A robot's left suspension arm, with motor and wheel, must come out through the underside as one unit, and this base closes the opening and carries the arm's pivot, whose axis is 35.5 mm above the floor. Positions run rearward from that axis and outward from the robot's centreline: a sleeve about 28.2 mm across bears between 99 and 106 mm out, an 8 mm spigot between 132 and 135 mm out, and a cap over the sleeve seats 33 mm above the floor with 4.9 mm locating holes at (-20.5, 108) and (18, 89). The body offers screw lugs 4.2 mm above its underside at (-18, 89), (22, 79), (-20.5, 122.5) and (17.8, 138); the underside is 10 mm up within 107 mm of (48, 0), then rises at 8 degrees, but for a dome round the side brush's axis at (-42, 100), which comes down to 10 mm and runs into that slope 21 to 27 mm from the axis, farthest on the outboard side; the tyre, 97 to 117 mm out, starts 12 mm back when the arm hangs fully down. The arm's gear case, 31 mm high and 118 to 132 mm out, with screw heads to 134 mm, swings down 28 degrees with it. The lugs take 2.2 mm thread-forming screws with 4.2 mm heads, and 2.9 mm ones hold the cap through its locating holes. Each bearing sees up to 20 N; 100,000 a year.

The plate continues the body's underside, 3 mm thick, and leaves a corner open for the tyre and the gear case. Four sunk seats take pan-head screws, with 1.6 mm of plastic under each head.

Two ribs, each 2.2 mm wide, form a cradle for the sleeve, bored to 28.44 mm and reaching about 100 degrees round it. The arm can thus be laid in from above, 3.5 mm inboard of its place, and slid outward until its spigot is in the pillar, before the cap closes over it. The cap's two bosses carry 4.8 mm dowels, so that both halves of the bearing line up.

The spigot turns in an 8.2 mm hole in a pillar 13.4 mm wide and about 3 mm thick. Loads from driving and suspension act mostly along its width: 20 N at 18 mm above the plate gives 20 × 18 / 93 = 4 MPa, little for ABS.

All of it draws upward from one mould except the pillar's hole, which takes a slide.

The part in build123d (millimetres):

```python
"""Left wheel cover. The wheel module's base: arm and cap go in and come out with it.

The origin is on the floor at the robot's centre; x runs rearward, z up, and the left side is -y.
The pivot's axis lies at x = -48, z = 35.5."""

from functools import cache
from math import hypot, radians, tan
from build123d import *

DRAFT = 0.6
WALL, FLOOR_T = 2.5, 3
CLEAR_S = 2.5
PILOT_L = 2.3
BOSS_L = 6.6
BODY_R = 165
FRONT_R = 149
BELLY_R = 107
RISE = 8
FLOOR = 10
NOSE = 16
SEAM = 26
SHELL_X = 13
CLIFFS = [(147, 180), (151, 105.3), (151, -105.3)]  # radius, bearing
CLIFF_W = 9
CLIFF_L = 26
SEAT_D = 7
SEAT_BORE = 4.8
MODULE = 0.6
PINION_TEETH = 12
CLUSTER_TEETH = (24, 30, 36)
AXLE_TEETH = 42


def centres(a, b):
    return MODULE * (a + b) / 2


WHEEL_D = 71
TYRE_Y = 97
AXLE_X = 6
AXLE_Z = WHEEL_D / 2
TRAIN = [sum(centres(PINION_TEETH, z) for z in (*CLUSTER_TEETH, AXLE_TEETH)[:n]) for n in (1, 2, 3, 4)]
ARM_L = TRAIN[3]
ARM_Y = 118
PIVOT_X = AXLE_X - ARM_L
JOURNAL_R = 14.2
JOURNAL_L = 20
LAND_Y, LAND_R = (99, 106), JOURNAL_R + 0.02  # the arm's inner bearing, greased
SPIGOT_D = 8
PILLAR_Y = (132.2, 135.3)
PILLAR_W = 13.4
CAP_SCREWS = [(-68.5, 108), (-30, 89)]
CAP_Z = 33
DOWEL_D = 4.8
DOWEL_H = 1.4
WELL_IN = TYRE_Y - 1.8
WHEEL_HATCH = [(-69, 73, 12), (-22, 73, 4), (-22, WELL_IN), (-37.5, WELL_IN), (-37.5, 117.6), (-49, 117.6), (-49, 132.1), (-41.2, 132.1), (-41.2, 134.6),
               (-26.5, 134.6), (-26.5, 142.6, 1.5), (-51.5, 135.5), (-55, 135.5), (-64, 132.2), (-73, 126, 2), (-73, 100)]
WHEEL_HATCH_SCREWS = [(-66, 89), (-26, 79), (-68.5, 122.5), (-30.2, 138)]
LUG_H = 4.2  # the lugs' height above the underside
BRUSH_X = -90
BRUSH_Y = 100
DOME_R = 30


def pair(x, y):
    return [(x, -y), (x, y)]


def sided(points, side):
    return [(x, side * y) for x, y in points][::side]


def rect(x0, x1, y0, y1, r=0):
    with BuildSketch() as s:
        with Locations(((x0 + x1) / 2, (y0 + y1) / 2)):
            RectangleRounded(abs(x1 - x0), abs(y1 - y0), r) if r else Rectangle(abs(x1 - x0), abs(y1 - y0))
    return s.sketch


def discs(points, d):
    with BuildSketch() as s:
        with Locations(*points):
            Circle(d / 2)
    return s.sketch


def slot(a, b, w):
    a, b = Vector(a), Vector(b)
    with BuildSketch() as s:
        with Locations((a + b) / 2):
            SlotCenterToCenter((b - a).length, w, rotation=Vector(1, 0).get_signed_angle(b - a, Vector(0, 0, 1)))
    return s.sketch


def outline(points, grow=0):
    """A polygon; a third figure rounds that corner."""
    area = sum(a[0] * b[1] - a[1] * b[0] for a, b in zip(points, [*points[1:], points[0]]))
    points = points if area > 0 else points[::-1]
    with BuildSketch() as s:
        Polygon(*[p[:2] for p in points], align=None)
        for x, y, r in (p for p in points if len(p) == 3):
            fillet(s.vertices().sort_by_distance((x, y, 0))[0], r)
        if grow:
            offset(amount=grow, kind=Kind.INTERSECTION)
    return s.sketch


def pad(sketches, z0, z1, draft=DRAFT, mode=Mode.ADD, on=Plane.XY):
    """Extrudes from z0 to z1 above the plane, narrowing toward z1."""
    solids = []
    for face in (f for s in (sketches if isinstance(sketches, list) else [sketches]) for f in s.faces()):
        face, way = face if face.normal_at().Z > 0 else -face, Vector(0, 0, abs(z1 - z0))
        solid = Solid.extrude_taper(face, way, draft) if draft else Solid.extrude(face, way)
        solids.append((solid if z1 > z0 else solid.mirror(Plane.XY)).moved(on.offset(z0).location))
    if mode != Mode.PRIVATE:
        add(solids, mode=mode)
    return solids


def pocket(sketches, z0, z1, draft=DRAFT, on=Plane.XY):
    pad(sketches, z0, z1, draft, Mode.SUBTRACT, on)


def bores(points, d, z0, z1, on=Plane.XY):
    pocket(discs(points, d), z0, z1, 0, on)


def pilots(points, d, mouth, end):
    """Cored holes for thread-forming screws."""
    pocket(discs(points, d), mouth, end)


def turned(profile, at=((0, 0),), mode=Mode.ADD):
    """Revolves a profile of (radius, z) about upright axes."""
    solid = Solid.revolve(outline(profile).face().moved(Plane.XZ.location), 360, Axis.Z)
    solids = [solid.moved(Location(p)) for p in at]
    if mode != Mode.PRIVATE:
        add(solids, mode=mode)
    return solids


ACROSS = Plane(origin=(0, 0, 0), x_dir=(1, 0, 0), z_dir=(0, -1, 0))  # sketch in x and z; heights run along -y


def cliff_frames():
    return [Rot(0, 0, a) * Pos(r, 0) for r, a in CLIFFS]


def cliff_plan(grow):
    return rect(-CLIFF_W / 2 - grow, CLIFF_W / 2 + grow, -CLIFF_L / 2 - grow, CLIFF_L / 2 + grow, max(2 + grow, 0.6))


def body_plan(inset, lobes=False):
    """Trims the body in plan: a circle at the front, wide open behind SHELL_X."""
    with BuildSketch() as s:
        Circle(FRONT_R - inset)
        add(rect(SHELL_X + inset, 180, -180, 180))
        if lobes:
            add([f * cliff_plan(WALL - inset) for f in cliff_frames()])
    return s.sketch


@cache
def belly_z(x, y):
    return FLOOR + max(hypot(x, y) - BELLY_R, 0) * tan(radians(RISE))


@cache
def belly(t):
    """The underside up to the seam, t inside its skin: flat in the middle, then a shallow cone with two domes."""
    knee = FRONT_R + 3
    with BuildPart() as p:
        turned([(0, FLOOR + t), (BELLY_R, FLOOR + t, 55), (knee - t / 4, belly_z(knee, 0) + t), (BODY_R - 2.5 - 0.8 * t, 21.5 + 0.76 * t), (BODY_R - 0.05 - t, 24 + 0.56 * t), (BODY_R - t, SEAM), (0, SEAM)])
        turned([(0, FLOOR + t), (DOME_R - 10 - t / 3, FLOOR + t, 18 - t), (DOME_R + 1 - t / 3, NOSE + t + 1.5), (0, NOSE + t + 1.5)], pair(BRUSH_X, BRUSH_Y))
        pad(body_plan(t, True), SEAM, 0, mode=Mode.INTERSECT)
    return p.part


def stand_on_floor():
    """Cuts off what reaches through the underside."""
    with BuildPart(mode=Mode.PRIVATE) as below:
        pad(rect(-190, 190, -190, 190), 0, SEAM, 0)
        add(belly(1), mode=Mode.SUBTRACT)
    add(below.part, mode=Mode.SUBTRACT)


def wheel_hatch(side, grow):
    """A wheel cover's plan."""
    return outline([(p[0], side * p[1], *p[2:]) for p in WHEEL_HATCH], grow)


def screw_seats(points, face, top):
    """Sunk seats for pan heads, from a cover's face up to what it is screwed to."""
    pad(discs(points, SEAT_D), face + 1, top)
    pocket(discs(points, SEAT_BORE), face - 3, top - 1.6)
    bores(points, CLEAR_S, face, top)


def pillar_bore(reach):
    return pad(discs([(PIVOT_X, AXLE_Z)], SPIGOT_D + 0.2), PILLAR_Y[0] - 0.5, PILLAR_Y[1] + reach, 0, Mode.PRIVATE, ACROSS)


root, caps, half = FLOOR + 0.5, sided(CAP_SCREWS, -1), PILLAR_W / 2
with BuildPart() as p:
    # Cradle of the inner bearing, bosses of its cap and pillar of the outer bearing
    pad([rect(CAP_SCREWS[0][0] - 2, PIVOT_X + 10.3, -y, -y - 2.2) for y in (LAND_Y[0], LAND_Y[1] - 2.2)], root, AXLE_Z - 9)
    bores([(PIVOT_X, AXLE_Z)], 2 * LAND_R, ARM_Y - JOURNAL_L, ARM_Y, ACROSS)
    pad(discs(caps, BOSS_L), root, CAP_Z)
    pad(discs(caps, DOWEL_D), CAP_Z, CAP_Z + DOWEL_H)
    pad([slot(sided(CAP_SCREWS, -1)[0], (PIVOT_X - 12, -80), 1.8), slot((PIVOT_X - 12, -80), (PIVOT_X - 12, -LAND_Y[0] - 1), 1.8)], root, 20)
    with BuildPart():
        pad(rect(PIVOT_X - half, PIVOT_X + half, -PILLAR_Y[0], -PILLAR_Y[1]), root + 4, AXLE_Z + half)
        pad(outline([(PIVOT_X - 9, root), (PIVOT_X + 9, root), (PIVOT_X + 9, AXLE_Z + half, 8.5), (PIVOT_X - 9, AXLE_Z + half, 8.5)]), 0, 150, 0, Mode.INTERSECT, ACROSS)
    stand_on_floor()
    with BuildPart():
        add(belly(0))
        add(Pos(0, 0, FLOOR_T) * belly(0), mode=Mode.SUBTRACT)
        pad(wheel_hatch(-1, 0), FLOOR - 1, SEAM, mode=Mode.INTERSECT)
    add(pillar_bore(1), mode=Mode.SUBTRACT)
    pilots(caps, PILOT_L, CAP_Z + DOWEL_H, CAP_Z - 16)
    for x, y in sided(WHEEL_HATCH_SCREWS, -1):
        screw_seats([(x, y)], belly_z(x, y), belly_z(x, y) + LUG_H)

result = p.part
```
